Behind a work head's encoder sits the oil cylinder that releases the tool. Design its body, as light as is sensible. Stations are mm behind the plate it bolts to. Angles run counterclockwise seen from behind, with 90 degrees at the bottom.

- Plate: pilot 229.84, 9 long, with an O-ring; twelve M6 on 250 from 7.5 degrees; 4 mm dowel on 250 at 270 degrees.
- Encoder parts fill a 208 diameter, to 15.5.
- Lip seal, 100 outside, 7 wide, on the spindle's tail, which ends at 24.
- Piston: front skirt 95.8, reaching 25 when forward; head 139.8, with its O-ring's groove from 48 when forward. It moves 12 and stops forward on a 108 land at 45.
- End cap: seats at 73, pilot 139.84, 7 long, with an O-ring; twelve M5 on 190 from 15 degrees; 4 mm dowel on 180 at 270 degrees.

Oil at 2.5 MPa works on either side of the piston. The return side needs a G1/4 port; leaks between skirt and lip seal need a G1/8 drain at the bottom. Coolant outside. 300 a year.

The body is a stepped tube, so it is turned from a ring blank of 6061. In steel it would weigh some 8.5 kg more. Nickel plating gives the piston's seals a harder surface and resists coolant.

The piston runs in two bores, 96 and 140 mm, turned in one chucking so that it can't bind. The step between them, at 45 mm, is its forward stop. An O-ring in the smaller bore seals the skirt.

A 268 mm flange, 30 mm thick, covers the encoder with a 230 mm bore, 17 mm deep. The cylinder is 200 mm outside. At the oil gallery, 148 mm in diameter, 26 mm of wall is left: 2.5 x (100² + 74²) / (100² - 74²) = 8.6 MPa. The cap's M5 threads and the oil port need that wall, not the pressure.

The gallery feeds return oil ahead of the piston's seal, even with the piston on its stop. A groove behind the lip seal gathers leaks, and a slanted hole leads them to the drain.

The part in CadQuery (millimetres):

```python
"""Rear barrel. z = 0 lies on the plate and z points to the rear; +y, at 90 degrees, points down."""

import math
import cadquery as cq

# threads: d, pitch, core
M5 = (5, 0.8, 4.2)
G18 = (9.73, 0.907, 8.8)
G14 = (13.16, 1.337, 11.8)
m6_clear = 6.6
m6_sink = (11, 6.5)
carbide_point, hss_point = 140, 118  # the mill's drills, and those of the jigs
run_out = 2  # pitches drilled below a blind thread
gland_w = 4
gland_depth = 2.5
dowel_d, dowel_l, dowel_slip_d = 4, 12, 4.3  # the dowels only clock; the pilots centre


def polar(d, angle, z=0):
    return cq.Vector(d / 2 * math.cos(math.radians(angle)), d / 2 * math.sin(math.radians(angle)), z)


def facing(point, way):
    return cq.Location(cq.Plane(origin=point, normal=way))


def drilled(*lands, point=carbide_point):
    """A blind hole down from the origin, from lands (diameter, depth), mouth to tip."""
    outline, top = [(0, 0)], 0
    for d, depth in lands:
        outline += [(d / 2, -top), (d / 2, -depth)]
        top = depth
    tip = lands[-1][0] / 2 * math.tan(math.radians(90 - point / 2))
    outline.append((0, -top - tip))
    return cq.Workplane("XZ").polyline(outline).close().revolve(360, (0, 0, 0), (0, 1, 0)).val()


def tapped(thread, depth, *sink):
    d, pitch, core = thread
    return drilled(*sink, (d, depth), (core, depth + run_out * pitch))


housing_l = 166
cover_d, cover_pcd, cover_angle = 268, 250, 15
plate_t, barrel_t = 15, 30
cylinder_d, cylinder_l = 200, 43
cap_pcd = 190
tail_seal, tail_seal_w = (80, 100), 7  # shuts the encoder's room off from springs and cylinder
y_barrel = housing_l + plate_t
y_end_wall = 198  # of the encoder's room
y_tail = y_end_wall + tail_seal_w
drawbar_stroke = 11
piston_gap = 1
piston_stroke = drawbar_stroke + piston_gap
y_piston = y_tail + piston_gap + piston_stroke
pilot_d = 230
clock_angle = 270
barrel_angle = 7.5
cylinder_bore = 140
skirt_d = 96
skirt_l = 20
barrel_l, z_end_wall, z_throat = barrel_t + cylinder_l, y_end_wall - y_barrel, y_tail - y_barrel
z_floor = y_piston + skirt_l - piston_stroke - y_barrel
barrel_outside = [
    (cover_d / 2 - 0.7, 0),
    (cover_d / 2, 0.7),
    (cover_d / 2, barrel_t - 1),
    (cover_d / 2 - 1, barrel_t),
    (cylinder_d / 2, barrel_t),
    (cylinder_d / 2, barrel_l - 0.5),
    (cylinder_d / 2 - 0.5, barrel_l),
]
barrel_inside = [
    (pilot_d / 2 + 1, 0),
    (pilot_d / 2, 1),
    (pilot_d / 2, z_end_wall),
    (tail_seal[1] / 2 + 0.6, z_end_wall),
    (tail_seal[1] / 2, z_end_wall + 0.6),
    (tail_seal[1] / 2, z_throat),
    (skirt_d / 2 + 0.3, z_throat),
    (skirt_d / 2, z_throat + 0.3),
    (skirt_d / 2, z_floor - 0.6),
    (skirt_d / 2 + 0.6, z_floor),
    (cylinder_bore / 2, z_floor),
    (cylinder_bore / 2, barrel_l - 1),
    (cylinder_bore / 2 + 1, barrel_l),
]
# grooves: floor diameter, z, width rearward
skirt_gland = (skirt_d + 2 * gland_depth, z_floor - 2 - gland_w, gland_w)
gallery_d = cylinder_bore + 8
oil_gallery = (gallery_d, z_floor, 2.5)  # ahead of the piston's seal
leak_sump = (skirt_d + 8, z_throat + 1.5, 6)
oil_seat, air_seat, oil_way_d, return_angle, vent_angle = (25, 1.2), (16, 1.5), 6, 180, 90  # spot faces for the fittings
return_place = facing(polar(cylinder_d, return_angle, z_floor), polar(2, return_angle))
return_port = tapped(G14, 15, oil_seat).moved(return_place)
return_way = drilled((oil_way_d, (cylinder_d - gallery_d) / 2 + 1.5)).moved(return_place)
z_vent = barrel_t + 12
vent_port = tapped(G18, 9, air_seat).moved(
    facing(polar(cylinder_d, vent_angle, z_vent), polar(2, vent_angle))
)  # breather and leak drain of the springs' room
vent_slope, vent_l = 16, 52  # slanted way from the port to the sump
vent_out = polar(2 * math.cos(math.radians(vent_slope)), vent_angle, math.sin(math.radians(vent_slope)))
vent_way = drilled((4, vent_l), point=hss_point).moved(facing(polar(cylinder_d, vent_angle, z_vent + 1.5), vent_out))
cap_dowel_pcd = 180
barrel_front_dowel = drilled((dowel_slip_d, 7), point=hss_point).moved(facing(polar(cover_pcd, clock_angle), (0, 0, -1)))
barrel_rear_dowel = drilled((dowel_d, dowel_l / 2 + 0.6)).moved(
    facing(polar(cap_dowel_pcd, clock_angle, barrel_l), (0, 0, 1))
)

barrel = (
    cq.Workplane("XZ")
    .polyline(barrel_outside + barrel_inside[::-1])
    .close()
    .revolve(360, (0, 0, 0), (0, 1, 0))
)
for floor_d, z, w in (skirt_gland, oil_gallery, leak_sump):
    barrel = barrel.cut(cq.Workplane("XY", origin=(0, 0, z)).circle(floor_d / 2).extrude(w))

barrel = (
    barrel.copyWorkplane(cq.Workplane("XY", origin=(0, 0, barrel_t)))
    .polarArray(cover_pcd / 2, barrel_angle, 360, 12)
    .cboreHole(m6_clear, *m6_sink)
)

cap_tap = tapped(M5, 15)
barrel_cap_taps = (
    cq.Workplane("XY", origin=(0, 0, barrel_l))
    .polarArray(cap_pcd / 2, cover_angle, 360, 12)
    .eachpoint(lambda place: cap_tap.moved(place), True)
)
barrel = barrel.cut(barrel_cap_taps).cut(barrel_front_dowel).cut(barrel_rear_dowel)
barrel = barrel.cut(return_port).cut(return_way).cut(vent_port).cut(vent_way)

result = barrel
```
